A chain saw on a flying harvesting tool is swung through the stem by a hollow actuator. Your part joins the actuator's output to the saw bar's holder below it.

Datum: the output's face, looking down. The output is 50 mm across, with a central recess 28 mm wide and 3 mm deep and four M4 threads on a 40 mm circle. The holder's top face lies 38 mm below. It has four holes for M5 screws, inserted from underneath, on a 48 mm circle turned 45° from the M4 pattern. A ball bearing sits flush in the holder's top: outer ring 32 mm outside, inner ring 20.4 mm outside. Your part must keep the outer ring in. A 20 mm saw shaft spins at 9,900 rpm through the middle.

Torque is 40 Nm, 80 Nm at peak. Expect chips, oil and frost. Twelve a year.

Two flanges on a hollow neck do the whole job, so the part is turned from 6061 bar, drilled and tapped in a jig, and anodised.

The 24 mm bore leaves 2 mm around the spinning shaft. At the lower face it also clears the bearing's inner ring while covering the edge of the outer one. A 27.95 mm spigot, 2.5 mm long, centres the hub in the actuator.

The upper flange is 50 mm across and 6 mm thick, for the M4 screws. The neck is 30 mm, so their heads just fit beside it. At 80 Nm its torsional stress is 80,000 × 15 / 46,950 = 26 MPa.

The lower flange is 60 mm across and 10 mm thick, which gives the M5 screws two diameters of thread. It hides the M4 heads, so four 8 mm holes on the same 40 mm circle let the driver through.

The model, in CadQuery:

```python
"""Swing hub. Its axis is z, which points up; the output's face lies at z = -338 and the holder's top at z = -376."""

import cadquery as cq

CLEAR = {3: 3.4, 4: 4.5, 5: 5.5, 6: 6.6, 8: 9, 10: 11}  # ISO 273, medium
LEAD_IN = 0.5
PLATE_T = 6
TOOL_FLOOR = -330
SWING_OUTPUT = 50
HUB_CIRCLE = 40
HOLDER_CIRCLE = 48
HOLDER_AT = -376
FLOOR_UNDER = TOOL_FLOOR - PLATE_T
SWING_FACE = FLOOR_UNDER - 2


def disc(d, z0, z1):
    return cq.Workplane("XY", origin=(0, 0, z0)).circle(d / 2).extrude(z1 - z0)


def drills(d, circle, first, z0, z1):
    """Four drills on a circle, the first at the given angle."""
    return (
        cq.Workplane("XY", origin=(0, 0, z0))
        .polarArray(circle / 2, first, 360, 4)
        .circle(d / 2)
        .extrude(z1 - z0)
    )


holder_flange = disc(60, HOLDER_AT, HOLDER_AT + 10).edges("%CIRCLE").chamfer(LEAD_IN)
neck = disc(30, HOLDER_AT + 10, SWING_FACE - 6)
output_flange = disc(SWING_OUTPUT, SWING_FACE - 6, SWING_FACE).edges("%CIRCLE").chamfer(LEAD_IN)
spigot = disc(27.95, SWING_FACE, SWING_FACE + 2.5).faces(">Z").edges().chamfer(LEAD_IN)

result = (
    holder_flange.union(neck)
    .union(output_flange)
    .union(spigot)
    .cut(disc(24, HOLDER_AT, SWING_FACE + 2.5))
    .edges("%CIRCLE")
    .edges(cq.selectors.RadiusNthSelector(0))
    .chamfer(LEAD_IN)
    .cut(drills(CLEAR[4], HUB_CIRCLE, 45, SWING_FACE - 6, SWING_FACE))
    .cut(drills(8, HUB_CIRCLE, 45, HOLDER_AT, HOLDER_AT + 10))  # the wide ones let the driver through
    .cut(drills(5, HOLDER_CIRCLE, 0, HOLDER_AT, HOLDER_AT + 10))  # M5 threads
)
```
